Design the drive-end closure of a 1.5 hp motor; it carries the front bearing and is the mounting face. Distances run rearward from that face.

- Customer's side: pilot 114.3 mm (+0/−0.08), 3.2 to 4 mm high; four 3/8-16 holes on a 149.2 mm circle at 45°, 14 mm usable.
- Shell: end at 42 mm, bore 161.4 mm for 6 mm, outside 165 mm.
- Four M5 bolts from the rear, on the same circle and angles, tips at 29 mm.
- Bearing 25 × 52 × 15 mm, from 12 to 27 mm. A circlip of 16.4 mm radius fills the first 1.2 mm in front of it. The shaft is 25 mm.
- A cap clamps the outer ring from behind, by two M4 × 25 screws from the front, 31 mm from the axis at 90° and 270°.
- Windings start at 50 mm.

Loads: 750 N radial, thrust of 470 N forward or 400 N rearward, 30 N m. Splashed and dusty. 20,000 a year.

One piece must line up face, bearing and shell, so pilot, pocket and spigot are all turned on a single casting. At 20,000 a year, die-cast A380 with walls of about 4 mm suits.

The face threads are 17 mm deep, 1.8 diameters, because they are cut in aluminium. The M5 holes come up behind them on the same axes and get 9 mm of engagement. Both are blind, with 2 mm between their points, so no dirt gets through.

The pocket is 52.02 mm across. The hub ends at 26.8 mm, leaving the bearing 0.2 mm proud, so the cap grips the ring and not the hub. A hollow in front of the bearing clears the circlip. The shaft hole has 0.3 mm of radial clearance to keep splash out.

Six ribs brace the hub across the front recess; the two cap screws take the places at 90° and 270°. There is also a small niche in the recess.

The model, in build123d:

```python
"""Front shield. z = 0 on the mounting face and z runs forward, so the brief's rearward distances are negative here; x is up, and angles run from it."""

from math import cos, radians, sin, tan
from build123d import *

PILOT_D, PILOT_HIGH = 114.26, 3.5  # 4.500 -0.003 in
BOLT_R, BOLT_ANGLES = 149.225 / 2, (45, 135, 225, 315)
FACE_THREAD, FACE_PITCH, FACE_THREAD_DEEP = 9.525, 25.4 / 16, 17  # 3/8-16 UNC
SHELL_R = 82.5
SHELL_FRONT = -42
SEAT_R, SPIGOT_R, SPIGOT_LONG = 80.5, 80.7, 5  # spigot js6 in the shell's H7 bore, drawn home by the bolts; SEAT_R only trims the bolt bosses
STOCK, WALL, CAST_RADIUS, BLEND, CHAMFER, RELIEF = 0.6, 4, 0.8, 0.5, 0.5, 0.25
HUB_R, HUB_FACE, RECESS_R, RECESS_DEEP = 30, -5, 54, -13
FRONT_RIBS, RIB_WIDE = (0, 45, 135, 180, 225, 315), 2
NICHE_ANGLE, NICHE_R, NICHE_SIZE, NICHE_FLOOR = 202.5, 49, (7, 8), -10
CLAMP_R, CLAMP_ANGLES, CLAMP_SEAT, CLAMP_BOSS = 31, (90, 270), -7.5, 4.6  # the two screws that lock the front bearing
CLAMP_LONG, CLAMP_HOLE, CLAMP_NIP = 25, 4.5, 0.2  # the outer ring stands out of its hub by the nip
FRONT_BEARING, FRONT_BEARING_Z = (25, 52, 15), -27  # 6205
FRONT_HUB_END = FRONT_BEARING_Z + CLAMP_NIP
SHAFT_GAP, POCKET_PLAY, RELIEF_WIDE = 0.3, 0.02, 2
BOLT_D = 5
BOLT_PITCH = 0.8
BOLT_BOSS_END = -38
BOLT_THREAD_DEEP = 12
DOWN, UP = (Align.CENTER, Align.CENTER, Align.MAX), (Align.CENTER, Align.CENTER, Align.MIN)


def polar(r, angle):
    return r * cos(radians(angle)), r * sin(radians(angle))


def facing_rear(z):
    return Plane((0, 0, z), x_dir=(1, 0, 0), z_dir=(0, 0, -1))


def turned(points, radius=0):
    """A solid of revolution through (r, z) points, its corners rounded if a radius is given."""
    with BuildPart() as body:
        with BuildSketch(Plane.XZ) as section:
            Polygon(*points, align=None)
            if radius:
                fillet([v for v in section.vertices() if v.X > 0], radius)
        revolve(axis=Axis.Z)
    return body.part


def ring(inner, outer, z0, z1, radius=0):
    return turned([(inner, z0), (outer, z0), (outer, z1), (inner, z1)], radius)


def pocket(bearing):
    return (bearing[1] + POCKET_PLAY) / 2


def front_casting():
    """As die-cast: stock on face, pilot, spigot and pocket, the shaft hole still shut."""
    joint, end, hub_end = SHELL_FRONT - STOCK, SHELL_FRONT - SPIGOT_LONG - STOCK, FRONT_HUB_END - STOCK
    pilot, top, seat = PILOT_D / 2 + STOCK, PILOT_HIGH + STOCK, FRONT_BEARING_Z + FRONT_BEARING[2] - STOCK
    floor, bore = HUB_FACE - 0.7, pocket(FRONT_BEARING) - 0.3
    with BuildPart() as ribs:
        with BuildSketch(Plane.XY.offset(HUB_FACE - 0.4)):
            with Locations(*[Location(polar((HUB_R + RECESS_R) / 2, a), a) for a in FRONT_RIBS]):
                Rectangle(RECESS_R - HUB_R + 2, RIB_WIDE)
        extrude(amount=RECESS_DEEP - HUB_FACE - 1, taper=-10)
        add(turned([(HUB_R - 1, 0), (RECESS_R + 1, 0), (RECESS_R + 1, floor - 1), (HUB_R - 1, RECESS_DEEP - 2)]), mode=Mode.INTERSECT)
    with BuildPart() as bosses:
        for r, z in ((9, -FACE_THREAD_DEEP - 7), (5.8, BOLT_BOSS_END)):
            with BuildSketch(facing_rear(-WALL)):
                with PolarLocations(BOLT_R + r, 4, BOLT_ANGLES[0]):
                    SlotCenterToCenter(2 * r, 2 * r)
            extrude(amount=-WALL - z, taper=1.5)
        Cylinder(SEAT_R - 1, -2 * SHELL_FRONT + 20, mode=Mode.INTERSECT)
    with BuildPart() as casting:
        add(turned([(0, HUB_FACE), (HUB_R, HUB_FACE), (HUB_R + 0.8, RECESS_DEEP), (RECESS_R - 0.8, floor), (RECESS_R, top),
                    (pilot, top), (pilot + 0.2, STOCK), (SHELL_R - 0.3, STOCK), (SHELL_R + 0.4, joint),
                    (SPIGOT_R + STOCK, joint), (SPIGOT_R + 0.4, end), (SHELL_R - WALL, end), (SHELL_R - WALL - 1, -5),
                    (RECESS_R + 4, -5), (RECESS_R + 3, floor - 3), (HUB_R + 2.5, RECESS_DEEP - WALL), (HUB_R + 1.8, hub_end),
                    (bore, hub_end), (bore - 0.6, seat), (bore - 4, seat), (bore - 4.3, HUB_FACE - WALL), (0, HUB_FACE - WALL)], CAST_RADIUS))
        add(bosses.part)
        fillet(casting.edges(Select.NEW), BLEND)
        add(ribs.part)
        fillet([e for e in casting.edges(Select.NEW) if e.length > 15], BLEND)
        niche = Location(polar(NICHE_R, NICHE_ANGLE), NICHE_ANGLE)
        with BuildSketch(Plane.XY.offset(NICHE_FLOOR - 3)):
            with Locations(niche):
                RectangleRounded(NICHE_SIZE[0] + 5, NICHE_SIZE[1] + 5, 3)  # the wall behind the niche
        extrude(amount=3.5, taper=-3)
        with BuildSketch(Plane.XY.offset(NICHE_FLOOR)):
            with Locations(niche):
                RectangleRounded(*NICHE_SIZE, 1)
        extrude(amount=5, taper=-4, mode=Mode.SUBTRACT)
        with Locations(*[(*polar(CLAMP_R, a), CLAMP_SEAT) for a in CLAMP_ANGLES]):
            web, end = RECESS_DEEP - 1 - CLAMP_SEAT, hub_end - CLAMP_SEAT
            add(turned([(0, 0), (CLAMP_BOSS, 0), (CLAMP_BOSS + 0.4, web), (CLAMP_BOSS, end), (0, end)]))
            Cone(CLAMP_BOSS - 0.2, CLAMP_BOSS + 0.2, WALL, align=UP, mode=Mode.SUBTRACT)  # room for the head
            for z, lead in ((0, -end / 2 - 1), (end, end / 2 + 1)):
                add(turned([(0, z), (2, z), (1.5, z - lead), (0, z - lead)]), mode=Mode.SUBTRACT)  # cored from both ends
        with Locations(*[(*polar(BOLT_R, a), STOCK) for a in BOLT_ANGLES]):
            Cone(3, 3.7, FACE_THREAD_DEEP + 2, align=DOWN, mode=Mode.SUBTRACT)  # cored leads for the tapped holes
        with Locations(*[(*polar(BOLT_R, a), BOLT_BOSS_END) for a in BOLT_ANGLES]):
            Cone(1.9, 1.4, BOLT_THREAD_DEEP, align=UP, mode=Mode.SUBTRACT)
    return casting.part


def spigot_cut(z, way):
    """What the lathe takes off a shield's rim: a shoulder at z and a chamfered spigot that points that way."""
    end = z + way * SPIGOT_LONG
    return turned([(95, z), (SPIGOT_R, z), (SPIGOT_R, end - way * CHAMFER), (SPIGOT_R - CHAMFER, end), (76, end), (76, end + way), (95, end + way)])


def blind_hole(thread, deep, pitch):
    """A tapped hole down from z = 0: its thread, the drilled run-out and the drill's point."""
    core, drilled = (thread - pitch) / 2, deep + 2 * pitch
    return turned([(0, 1), (thread / 2, 1), (thread / 2, -deep), (core, -deep), (core, -drilled), (0, -drilled - core * tan(radians(20)))])


pilot, bore, hole = PILOT_D / 2, pocket(FRONT_BEARING), FRONT_BEARING[0] / 2 + SHAFT_GAP
seat = FRONT_BEARING_Z + FRONT_BEARING[2]
with BuildPart() as shield:
    add(front_casting())
    add(turned([(95, 0), (pilot, 0), (pilot, PILOT_HIGH - CHAMFER), (pilot - CHAMFER, PILOT_HIGH), (50, PILOT_HIGH), (50, 9), (95, 9)]), mode=Mode.SUBTRACT)
    add(spigot_cut(SHELL_FRONT, -1), mode=Mode.SUBTRACT)
    add(turned([(0, 0), (hole, 0), (hole, seat), (bore, seat), (bore, FRONT_HUB_END + CHAMFER), (bore + CHAMFER, FRONT_HUB_END),
                (40, FRONT_HUB_END), (40, SHELL_FRONT), (0, SHELL_FRONT)]), mode=Mode.SUBTRACT)
    add(ring(hole, bore + RELIEF, seat - RELIEF_WIDE, seat), mode=Mode.SUBTRACT)
    with Locations(*[(*polar(CLAMP_R, a), CLAMP_SEAT) for a in CLAMP_ANGLES]):
        Hole(CLAMP_HOLE / 2, CLAMP_LONG)
    with PolarLocations(BOLT_R, 4, BOLT_ANGLES[0]):
        add(blind_hole(FACE_THREAD, FACE_THREAD_DEEP, FACE_PITCH), mode=Mode.SUBTRACT)
    with Locations(*[Location((*polar(BOLT_R, a), BOLT_BOSS_END), (180, 0, 0)) for a in BOLT_ANGLES]):
        add(blind_hole(BOLT_D, BOLT_THREAD_DEEP, BOLT_PITCH), mode=Mode.SUBTRACT)

result = shield.part
```
